A pull-off module on a phone gimbal holds a camera and lamps that follow a face. This is its main shell. Datum: the tilt axis, in the plane of the separate side cover; x forward, y up, z away from the cover.

- It sits on a drum of 20.1 mm radius. The plate on the drum that carries the phone's bracket starts at z 13.3 and overlaps the shell's side wall; the bracket itself passes at z 16.8.
- Connector plug: 15 x 4 x 3.2 mm, y 21.2 to 24.4, centred at x 0, z 5.85. It holds with 8 N.
- Circuit board: 11.2 mm wide, y 11.5 to 34.1, between x 18.7 and 19.7, slid in from the cover's side. Its camera reaches x 23.3.
- In front, at z 5.85: lens 3.65 mm at y 13.3, light pipe 1.3 mm at y 18.2, diffuser 11.5 x 14.6 x 1.2 mm centred at y 26.85.
- A 0.8 mm metal plate lies on the side wall.
- 0.65 W of heat, about 80 °C inside on a hot day.
- 50,000 a year, permanently closed.

Inside may reach 80 °C, and the shell must be closed for good. Polycarbonate stays firm well above that and welds ultrasonically, so the cover needs no screws. The 1.3 mm walls end in a flat rim at z 0 for the weld.

The shell is 13 mm deep, which leaves 0.3 mm to the bracket's plate and 3.8 mm to the passing bracket. Its underside is an arc of 20.2 mm radius that sits over the drum with 0.1 mm of play. There a thickened seat with a 15.3 x 4.3 mm window holds the plug.

The board slides between two ribs on the side wall, 1 mm high and 1.3 mm apart for a 1 mm board, with a stop at its lower end. The front has a 3.7 mm lens hole in a round boss that stands 0.8 mm proud, a 1.4 mm hole for the light pipe, and a 14.9 mm tall opening for the diffuser that runs out to the rim, so the diffuser also slides in from the side. Slides in the mould form the front and the plug's window.

CAD program (CadQuery, mm):

```python
"""Tracker housing. z here is 5 mm more than in the brief: the rim lies at z = 5."""

import cadquery as cq

DRAFT, FINE = 1, 0.6  # degrees: usual, and on faces that fit
BOARD = 1
POD_R = 20
TRACKER_Z, TRACKER_X, TRACKER_Y, TRACKER_WALL = (3.7, 18), (-14, 25), (6.3, 35.7), 1.3
TRACKER_MID, LENS_Y, LENS_D, PIPE_Y, PIPE_D, LAMP_Y = sum(TRACKER_Z) / 2, 13.3, 3.7, 18.2, 1.4, (19.4, 34.3)
LAMP_X, LAMP_ENDS, POGO, POGO_Y = 18.7, (11.5, 34.1), (15, 4), 21.2


def block(w, h, z0, z1, at=(0, 0), draft=DRAFT):
    """A drafted pad or pocket, w x h at z0."""
    return cq.Workplane("XY", origin=(*at, z0)).rect(w, h).extrude(z1 - z0, taper=draft)


def tracker_outline(inset):
    (x0, x1), (y0, y1) = TRACKER_X, TRACKER_Y
    x0, x1, y0, y1 = x0 + inset, x1 - inset, y0 + inset, y1 - inset
    corner = cq.selectors.NearestToPointSelector((x0, y1, 0))
    return (
        cq.Sketch()
        .polygon([(x0, y0), (x1, y0), (x1, y1), (x0, y1), (x0, y0)])
        .circle(POD_R + 0.2 + inset, mode="s")
        .vertices(-corner)
        .fillet(max(1.4 - inset, 0.4))
        .reset()
        .vertices(corner)
        .fillet(6 - inset)
        .reset()
    )


seam, end, front = TRACKER_Z[0] + TRACKER_WALL, TRACKER_Z[1] - TRACKER_WALL, TRACKER_X[1]

housing = (
    cq.Workplane("XY", origin=(0, 0, seam))
    .placeSketch(tracker_outline(0))
    .extrude(TRACKER_Z[1] - seam, taper=FINE)
    .faces(">Z")
    .edges()
    .chamfer(0.9)
)
cavity = (
    cq.Workplane("XY", origin=(0, 0, seam))
    .placeSketch(tracker_outline(TRACKER_WALL))
    .extrude(end - seam, taper=FINE)
)
housing = housing.cut(cavity)

# seat of the connector
seat = block(POGO[0] + 3, 5, end + 0.5, TRACKER_MID - 3.5, (0, POGO_Y - 0.3))
seat = seat.cut(cq.Workplane("XY").circle(POD_R + 0.7).extrude(20))
housing = housing.union(seat)

for x in (LAMP_X - 0.7, LAMP_X + BOARD + 0.7):  # guides for the board
    housing = housing.union(block(1.1, 12, end, end - 1, (x, 26.5)))
housing = housing.union(block(2.4, 2, end, end - 2, (LAMP_X + BOARD / 2, LAMP_ENDS[0] - 1.05)))  # its end stop

pin_window = (
    cq.Workplane("XZ", origin=(0, 15, TRACKER_MID))
    .rect(POGO[0] + 0.3, POGO[1] + 0.3)
    .extrude(-(POGO_Y + 2.5 - 15))
)
housing = housing.cut(pin_window)
housing = housing.cut(
    block(3, LAMP_Y[1] - LAMP_Y[0], seam, end - 0.1, (front - 0.4, sum(LAMP_Y) / 2), draft=FINE)
)

lens_ring = (
    cq.Workplane("XY", origin=(front, LENS_Y, TRACKER_MID))
    .polyline([(-0.5, 0), (-0.5, 4.7), (0, 4.7), (0.8, 4), (0.8, 0)])
    .close()
    .revolve(360, (0, 0, 0), (1, 0, 0))
)
front_holes = (
    cq.Workplane("YZ", origin=(front - 2, 0, TRACKER_MID))
    .moveTo(LENS_Y, 0)
    .circle(LENS_D / 2)
    .moveTo(PIPE_Y, 0)
    .circle(PIPE_D / 2)
    .extrude(3)
)
housing = housing.union(lens_ring).cut(front_holes)

result = housing
```
